The control panel of our lab shaker needs a front skin that seals it and forms its two keys. Volume: 2,000 a year.

It lies on a flat plastic face, 177 mm wide and 93 mm high in the middle. The upper and lower edges bow out by 4 mm, and the corners have an 11.5 mm radius. Measure from the point on the centre line 47 mm above the lower edge:

- A touchscreen shows through an opening of 101 × 58.5 mm, centred 18 mm to the left. Fingers must reach its glass.
- Two switch plungers, 6.8 mm across, stand 60 mm to the right, 16.75 mm above and below. They end 0.6 mm above the face, and shims under their board adjust this height. Their openings of about 11 × 14 mm are centred 1.2 mm further up the face than the plungers. Each switch clicks at 2.6 N within 0.3 mm of travel.

Gloved users must find the keys by feel and press them with no more than 4 N. Spills and wiping with soap or 70% ethanol mustn't get behind the skin.

One sheet without joints round the keys seals best, so the skin is a polyester film, bonded all over. The keys are formed warm over a tool, then the outline and the window are trimmed.

The film is 0.3 mm thick, so that it bends with the key. I estimate that it adds about 0.6 N to the switch's 2.6 N, or 3.2 N in all, still to be tested.

Each key is a raised field of 20.5 × 15 mm with sloping edges, wider than the opening under it. Only at its upper end does the opening reach past the foot of the slope, by about 0.25 mm, which the film bridges. The field stands 0.5 mm high, enough to feel through a glove. The plunger ends at 0.6 mm, so the film rests on it with 0.1 mm of preload. The shims keep this between 0.05 and 0.15 mm, so the key has no idle travel.

The outline is 174 × 90 mm, which leaves a 1.5 mm border on the face. At least 12 mm of glued film surrounds the window and 16 mm each key, as a barrier to liquid.

The part in CadQuery (millimetres):

```python
"""Fascia."""

import cadquery as cq

FASCIA_W, FASCIA_LOW, FASCIA_HIGH, FASCIA_SAG, FASCIA_R, FILM = 174, -45.5, 44.5, 4, 10, 0.3
SCREEN_X, WINDOW = -18, (101, 58.5)
KEY_X = 60
KEY_PITCH = 33.5
KEY = (20.5, 15)
KEY_R = 2
KEY_H = 0.5
KEYS = [(KEY_X, -KEY_PITCH / 2), (KEY_X, KEY_PITCH / 2)]  # run/stop, short mix


def rounded(w, h, r):
    return cq.Sketch().rect(w, h).vertices().fillet(r)


def fascia_blank():
    w, low, high = FASCIA_W / 2, FASCIA_LOW, FASCIA_HIGH
    plate = (
        cq.Workplane("XY")
        .moveTo(-w, low + FASCIA_SAG)
        .threePointArc((0, low), (w, low + FASCIA_SAG))
        .lineTo(w, high - FASCIA_SAG)
        .threePointArc((0, high), (-w, high - FASCIA_SAG))
        .close()
        .extrude(FILM)
        .edges("|Z")
        .fillet(FASCIA_R)
    )
    window = cq.Workplane("XY").placeSketch(rounded(*WINDOW, 2)).extrude(FILM)
    return plate.cut(window.translate((SCREEN_X, 0, 0)))


# KEY is the size at the tip; the 45 degree sides widen it by KEY_H all round at the root
key = (
    cq.Workplane("XY")
    .placeSketch(rounded(KEY[0] + 2 * KEY_H, KEY[1] + 2 * KEY_H, KEY_R + KEY_H))
    .extrude(KEY_H, taper=45)
)

fascia = fascia_blank()
for x, y in KEYS:
    fascia = fascia.union(key.translate((x, y, FILM)))  # embossed keys
for x, y in KEYS:
    fascia = fascia.cut(key.translate((x, y, 0)))

result = fascia
```
